A robot's vertical axis hangs on the front of this part, which stands on a moving foot. The datum is the middle of the bottom edge, at the front face.

- Vertical axis: 102 mm wide, flat back. M5 threads at ±11 mm, at heights of 60.3, 170.3, 280.3 and 390.3 mm; on the centreline a 5 mm pin hole at 100.3 mm and a pin slot at 350.3 mm.
- Foot: 140 mm wide; M8 screws from below at 0 and ±40 mm, 5 mm pins in a hole and a slot at ±58 mm, all 7.5 mm behind the front face.
- Two ribs, 18 mm wide, brace the back at ±48 mm. They have M5 threads at 50, 160, 270 and 380 mm.
- Cable clamps on the back: M3 screws at ±20 mm, at 130, 230 and 400 mm.
- Small holes for earth, splitter and brake lead follow the harness.
- An end-stop crash pushes with 1.1 kN, 350 mm up.
- 300 a year.

The brief describes a flat back on a flat front, so a milled 6061-T6 plate does the job. Both faces are cut, because the vertical axis takes its straightness from one and the ribs bear on the other.

A crash gives 1,100 x 0.35 = 385 N m at the foot. A plate 140 x 15 mm takes that at 385,000 / 5,250 = 73 MPa. The ribs add stiffness and relieve the M8 screws, which sit only 7.5 mm from the edge that they would pivot on. The 15 mm also leaves 3.5 mm of metal on each side of the M8 threads in the bottom edge.

The rib screws come from the front and lie under the vertical axis, so their heads are sunk 8 mm. The axis's own screws come from behind and are sunk 6.4 mm. The pin holes are reamed round, since the slots are in the neighbours. A height of 417 mm carries the top cable clamp, and the upper corners are rounded to 10 mm.

The part in build123d (millimetres):

```python
"""Upright."""

from collections import namedtuple
from types import SimpleNamespace as Sizes
from build123d import *

Thread = namedtuple("Thread", "pitch clearance counterbore head key")
METRIC = {2: Thread(0.4, 2.4, 4.4, 3.8, 1.5), 3: Thread(0.5, 3.4, 6, 5.5, 2.5), 4: Thread(0.7, 4.5, 8, 7, 3),
          5: Thread(0.8, 5.5, 9.5, 8.5, 4), 6: Thread(1, 6.6, 11, 10, 5), 8: Thread(1.25, 9, 14, 13, 6)}  # ISO 4762
LEAD_IN = 0.4
SLIP = 0.02
BRAKE = Sizes(d=48, length=14, bore=18, circle=42, flange=7, journal=8, flat=3, hub=(12, 11, 5), disc=(34, 2), lead=(20, 14.5))
COLUMN_HOLES, COLUMN_DOWELS = (11, (60, 170, 280, 390)), (100, 350)
DOWEL = 5
DOWEL_LENGTH = 10
DOWEL_FLOAT = 0.5  # a piece goes onto two dowels with a reamed hole and a slot, which has this room each way for their distance
PLATE = 15
FOOT = 140
UPRIGHT_HEIGHT = 417
CORNER_R = 10
GUSSET_X = 48
UPRIGHT_SCREWS = (-40, 0, 40)
UPRIGHT_DOWELS = (-58, 58)
GUSSET_SCREWS = (50, 160, 270, 380)
LEAD_WAY, LEAD_WAY_D = (10, 328), 7  # where the column's sensor leads pass the gusset
SPLITTER_HOLES = 14
COLUMN_SPLITTER = (16, LEAD_WAY[1])
CLEAT_HOLES = 40
CLEATS = (130, 230, 400)
COLUMN_GAP = 0.3  # the column hangs on its dowels, clear of the foot
EARTH_TAP = 9
EARTH_SCREW = (4, 10)
COLUMN_EARTH = (-26, 192)
REAR = (0, 1, 0)
FRONT = (0, -1, 0)
DOWN = (0, 0, -1)
HANGING = (Align.CENTER, Align.CENTER, Align.MAX)
BOTH = (-1, 1)
Holes = namedtuple("Holes", "kind d way points depth through sink pointed onward slotted", defaults=(False, 0, False, 0, False))
DRILL_POINT = 0.3  # length of a 118 degree point for each mm of diameter


def mouths(holes):
    return [Plane(point, z_dir=holes.way).location for point in holes.points]


def round_holes(holes):
    return holes._replace(points=holes.points[:1]) if holes.slotted else holes


def dowel_slot(holes, offset=0):
    """The mouth of a dowel pair's slot, offset outward; the pin slips between its flanks."""
    first, second = map(Vector, holes.points)
    with BuildSketch(Plane(second, x_dir=second - first, z_dir=-Vector(holes.way)), mode=Mode.PRIVATE) as slot:
        SlotCenterToCenter(2 * DOWEL_FLOAT, holes.d + SLIP + 2 * offset)
    return slot.sketch


def cut_holes(table):
    """Cuts each pattern of a hole table into the part that is being built."""
    for h in table.values():
        d, depth = h.d, h.depth
        if h.slotted:
            extrude(dowel_slot(h), amount=depth, mode=Mode.SUBTRACT)
            extrude(dowel_slot(h, LEAD_IN), amount=LEAD_IN, taper=45, mode=Mode.SUBTRACT)
        with Locations(*mouths(round_holes(h))):
            Cylinder((METRIC[h.d].clearance if h.kind == "clear" else h.d) / 2, h.depth, align=HANGING, mode=Mode.SUBTRACT)
            if h.sink:
                Cylinder(METRIC[h.d].counterbore / 2, h.sink, align=HANGING, mode=Mode.SUBTRACT)
            if h.kind == "tap" and not h.through:
                d, depth = h.d - METRIC[h.d].pitch, h.onward or h.depth + 2 * METRIC[h.d].pitch
                Cylinder(d / 2, depth, align=HANGING, mode=Mode.SUBTRACT)
            if h.pointed:
                with Locations((0, 0, -depth)):
                    Cone(0, d / 2, DRILL_POINT * d, align=HANGING, mode=Mode.SUBTRACT)
            if h.kind in ("ream", "seat"):
                Cone(h.d / 2, h.d / 2 + LEAD_IN, LEAD_IN, align=HANGING, mode=Mode.SUBTRACT)


def patch(xs, ys, radius=0, mode=Mode.ADD):
    """A rectangle between two values on each axis of the sketch."""
    with Locations((sum(xs) / 2, sum(ys) / 2)):
        sides = abs(xs[1] - xs[0]), abs(ys[1] - ys[0])
        RectangleRounded(*sides, radius, mode=mode) if radius else Rectangle(*sides, mode=mode)


def run_along(section, start, end, mode=Mode.ADD):
    """Extrudes an outline toward the rear, from y = start to y = end."""
    extrude(Plane.XZ.offset(-start) * section, amount=end - start, dir=REAR, mode=mode)


def rows(pattern, z):
    return [(side * pattern[0], y, z) for y in pattern[1] for side in BOTH]


def upright_outline():
    with BuildSketch() as outline:
        patch((-FOOT / 2, FOOT / 2), (0, UPRIGHT_HEIGHT))
        fillet(outline.vertices().group_by(Axis.Y)[-1], CORNER_R)
    return outline.sketch


def upright_holes():
    x, z = COLUMN_SPLITTER
    return {"column screws": Holes("clear", 5, REAR, [(a, PLATE, b + COLUMN_GAP) for a, b, _ in rows(COLUMN_HOLES, 0)], PLATE, True, 6.4),
            "column dowels": Holes("ream", DOWEL, FRONT, [(0, 0, b + COLUMN_GAP) for b in COLUMN_DOWELS], DOWEL_LENGTH / 2 + 1),
            "gusset screws": Holes("clear", 5, FRONT, [(a, 0, b) for a, b, _ in rows((GUSSET_X, GUSSET_SCREWS), 0)], PLATE, True, 8),
            "splitter screws": Holes("tap", 3, REAR, [(x, PLATE, z + k * SPLITTER_HOLES / 2) for k in BOTH], 9),
            "cleat screws": Holes("tap", 3, REAR, [(k * CLEAT_HOLES / 2, PLATE, b) for b in CLEATS for k in BOTH], 9),
            "brake lead": Holes("drill", LEAD_WAY_D, REAR, [(BRAKE.lead[0], PLATE, BRAKE.lead[1] + COLUMN_GAP)], PLATE, True),
            "earth": Holes("tap", EARTH_SCREW[0], REAR, [(COLUMN_EARTH[0], PLATE, COLUMN_EARTH[1])], EARTH_TAP),
            "foot screws": Holes("tap", 8, DOWN, [(a, PLATE / 2, 0) for a in UPRIGHT_SCREWS], 16),
            "foot dowels": Holes("ream", DOWEL, DOWN, [(a, PLATE / 2, 0) for a in UPRIGHT_DOWELS], DOWEL_LENGTH / 2 + 2, pointed=True)}


with BuildPart() as upright:
    run_along(upright_outline(), 0, PLATE)
    cut_holes(upright_holes())

result = upright.part
```
